Needed: the planets of a small gearbox that rolls a robotic arm's wrist, three in each gearbox and three a year.

- They run between a steel sun of 18 teeth and a fixed nylon ring of 72 teeth, both of module 1.25 and 20 degrees.
- Each turns on a plain steel pin, 6 mm across, 28.125 mm from the sun's axis. The pin stands 13.5 mm out of the carrier's face.
- Between that face and the opposite wall there are 16.5 mm.
- The sun gives 5 N m, and 7 N m at peaks, shared by the three.
- Each planet turns on its pin at about 32 rpm, back and forth, in a greased and closed chamber.
- The planets run without separate bearings, and the gearbox should run quietly.

(72 - 18) / 2 gives 27 teeth, on a pitch circle of 33.75 mm. Acetal slides well on a steel pin, so the gear is its own bearing, and it runs quietly against the steel sun. It is turned and hobbed from bar.

At the peak each planet takes 7 / 0.01125 / 3 = 207 N from the sun and as much from the ring, so 415 N rest on the pin. Over 6 mm and the 12.7 mm or so that the pin reaches into the gear, that is about 5 MPa, which is light at 32 rpm. One tooth carries 207 / (15.5 x 1.25 x 0.35) = 31 MPa, about half of what acetal stands.

The width is 15.5 mm, which leaves 1 mm of end play. The bore is 6.1 mm, and the teeth are cut 0.2 mm thin, so that warmth does not jam them.

CAD program (CadQuery, mm):

```python
"""Planet gear. Its top faces the carrier: the pin enters there, where the bore has its only lead-in."""

import math
import cadquery as cq

ROLL_MODULE = 1.25
PLANET_TEETH = 27
PLANET_W = 15.5
PLANET_BORE = 6.1
PLANET_BACKLASH = 0.2


def polar(r, degrees):
    return r * math.cos(math.radians(degrees)), r * math.sin(math.radians(degrees))


def gear_outline(module, teeth, backlash, shift=0, tip=1, root=1.25):
    """Involute teeth of 20 degrees, the first on +x."""
    pressure, pitch_r = math.radians(20), module * teeth / 2
    base_r, tip_r, root_r = pitch_r * math.cos(pressure), pitch_r + module * (tip + shift), pitch_r - module * (root - shift)
    foot_r = max(base_r, root_r)

    def half(r):
        roll = math.acos(base_r / max(r, base_r))
        thick = (math.pi / 2 + 2 * shift * math.tan(pressure)) / teeth - backlash / (2 * pitch_r)
        return math.degrees(thick + math.tan(pressure) - pressure - math.tan(roll) + roll)

    middle_r = (foot_r + tip_r) / 2
    outline = cq.Workplane("XY").moveTo(*polar(root_r, -half(foot_r)))
    for k in range(teeth):
        middle = 360 * k / teeth
        if k > 0:
            outline = outline.lineTo(*polar(root_r, middle - half(foot_r)))
        if foot_r > root_r:
            outline = outline.lineTo(*polar(foot_r, middle - half(foot_r)))
        outline = (
            outline
            .threePointArc(polar(middle_r, middle - half(middle_r)), polar(tip_r, middle - half(tip_r)))
            .threePointArc(polar(tip_r, middle), polar(tip_r, middle + half(tip_r)))
            .threePointArc(polar(middle_r, middle + half(middle_r)), polar(foot_r, middle + half(foot_r)))
        )
        if foot_r > root_r:
            outline = outline.lineTo(*polar(root_r, middle + half(foot_r)))
    return outline.close()


planet = (
    gear_outline(ROLL_MODULE, PLANET_TEETH, PLANET_BACKLASH)
    .extrude(PLANET_W)
    .faces(">Z")
    .workplane(origin=(0, 0, PLANET_W))
    .hole(PLANET_BORE)
    .edges(cq.selectors.NearestToPointSelector((0, 0, PLANET_W)))
    .chamfer(0.3)
)

result = planet
```
